- Foot of a laboratory stand: it holds one upright rod square to the bench and keeps the stand from tipping.
- The rod has a 90 degree conical shoulder, 8 to 10 mm across, and below it an M8 foot 19.5 mm long, threaded from 7.5 mm below the shoulder. A washer (16 × 1.6 mm) and nut (13 mm across flats, 6.8 mm high) pull it down from underneath, with about 3,750 N. Nothing may touch the bench but the base.
- The rest of the stand weighs 0.9 kg, centred at worst 55 mm ahead of the rod and 450 mm up.
- Loads: 1 kg at 167 mm ahead of the rod and 563 mm up, and 1 kg at 252 mm ahead and 590 mm up. It must stand on a 5 degree slope.
- Footprint up to 250 × 160 mm; mass up to 2.4 kg.
- Wiped with water and ethanol. 20,000 a year.

Weight is the job, so I use sand-cast iron, 200 × 140 × 23 mm and about 1.9 kg. The rod stands 34 mm from the rear edge. About the front edge, base and stand hold back 1.9 × 100 + 0.9 × 111 = 290 kg·mm and the loads take 87. Over a mass times height of about 1,570 that gives 7 degrees. A central rod would leave almost nothing.

The underside is hollow with 9 mm walls, which saves half the iron of a solid block and makes room for the nut. A boss under the rod makes the clamped iron 10.5 mm thick and gives the washer a flat to be faced. The nut ends 4 mm above the bench and the rod 2 mm.

The 8.1 mm hole has a 90 degree countersink, 11 mm wide, so the shoulder seats just below the top. The skirt leans 19 degrees and draws easily from the sand. Arches 9 mm high leave four corner feet, so little has to be faced. A shallow dimple marks the middle of the top. Bare iron would rust under wet wiping, so the machined casting gets epoxy paint, with the countersink and the washer's flat masked.

The model, in FreeCAD:

```python
"""Base. The origin is at bench level under the middle of the base; the rod stands at x = ROD_X and the front faces -X."""

import math
import FreeCAD as App
import Part
from FreeCAD import Vector

BASE_L, BASE_W, BASE_H, SKIRT_LEAN = 200, 140, 23, 19
FOOT_L, FOOT_W, ARCH_H, ARCH_LEAN = 25, 29, 9, 25
MARK_D, MARK_DEPTH, BASE_EDGE_R, ARCH_R = 9, 1.5, 1.2, 3
BASE_WALL, SOCKET_D, SOCKET_H, SOCKET_DRAFT = 9, 20, 10.5, 45  # hollow underside with a boss for the upright
SOCKET_Z = BASE_H - SOCKET_H
ROD_X = 66
FOOT_HOLE, FOOT_SINK = 8.1, 11


def leaning_block(length, width, height):
    """A block on the XY plane whose four sides lean inwards by SKIRT_LEAN."""
    x, y = length / 2, width / 2
    lean = height * math.tan(math.radians(SKIRT_LEAN))
    # a wedge narrows along y, so stand it up
    wedge = Part.makeWedge(-x, 0, -y, -y + lean, -x + lean,
                           x, height, y, y - lean, x - lean)
    return wedge.rotated(Vector(0, 0, 0), Vector(1, 0, 0), 90)


def base_outside():
    outside = leaning_block(BASE_L, BASE_W, BASE_H)
    outside = outside.makeFillet(BASE_EDGE_R, [e for e in outside.Edges if e.CenterOfMass.z > 1])
    mark_r = (MARK_D**2 / 4 + MARK_DEPTH**2) / (2 * MARK_DEPTH)
    return outside.cut(Part.makeSphere(mark_r, Vector(0, 0, BASE_H - MARK_DEPTH + mark_r)))


def arch(span):
    """An arch of the given span along x, running through along y."""
    x = span / 2
    top_x = x - ARCH_H * math.tan(math.radians(ARCH_LEAN))
    profile = Part.makePolygon([
        Vector(-x, -BASE_L, 0),
        Vector(x, -BASE_L, 0),
        Vector(top_x, -BASE_L, ARCH_H),
        Vector(-top_x, -BASE_L, ARCH_H),
        Vector(-x, -BASE_L, 0),
    ])
    body = Part.Face(profile).extrude(Vector(0, 2 * BASE_L, 0))
    top_edges = [e for e in body.Edges if e.CenterOfMass.z > ARCH_H - 0.1 and e.Length > BASE_L]
    return body.makeFillet(ARCH_R, top_edges)


def base_hollow():
    """The room under the base, with the arches between its feet."""
    inset = BASE_WALL / math.cos(math.radians(SKIRT_LEAN))
    room_h = BASE_H - BASE_WALL
    hollow = leaning_block(BASE_L - 2 * inset, BASE_W - 2 * inset, room_h)
    hollow = hollow.makeFillet(3, [e for e in hollow.Edges if e.CenterOfMass.z > 1])

    socket_top_r = SOCKET_D / 2 + SOCKET_H * math.tan(math.radians(SOCKET_DRAFT))
    hollow = hollow.cut(Part.makeCone(SOCKET_D / 2, socket_top_r, SOCKET_H, Vector(ROD_X, 0, SOCKET_Z)))
    rim_centre = Vector(ROD_X, 0, room_h)
    hollow = hollow.makeFillet(3, [e for e in hollow.Edges if (e.CenterOfMass - rim_centre).Length < 0.01])

    long_arch = arch(BASE_L - 2 * FOOT_L)
    cross_arch = arch(BASE_W - 2 * FOOT_W).rotated(Vector(0, 0, 0), Vector(0, 0, 1), 90)
    return hollow.fuse(long_arch).fuse(cross_arch).removeSplitter()


base = base_outside().cut(base_hollow())
base = base.cut(Part.makeCylinder(FOOT_HOLE / 2, BASE_H, Vector(ROD_X, 0, 0)))
# 90 degree countersink, as deep as its radius
base = base.cut(Part.makeCone(0, FOOT_SINK / 2, FOOT_SINK / 2, Vector(ROD_X, 0, BASE_H - FOOT_SINK / 2)))

result = base.removeSplitter()
Part.show(result)
```
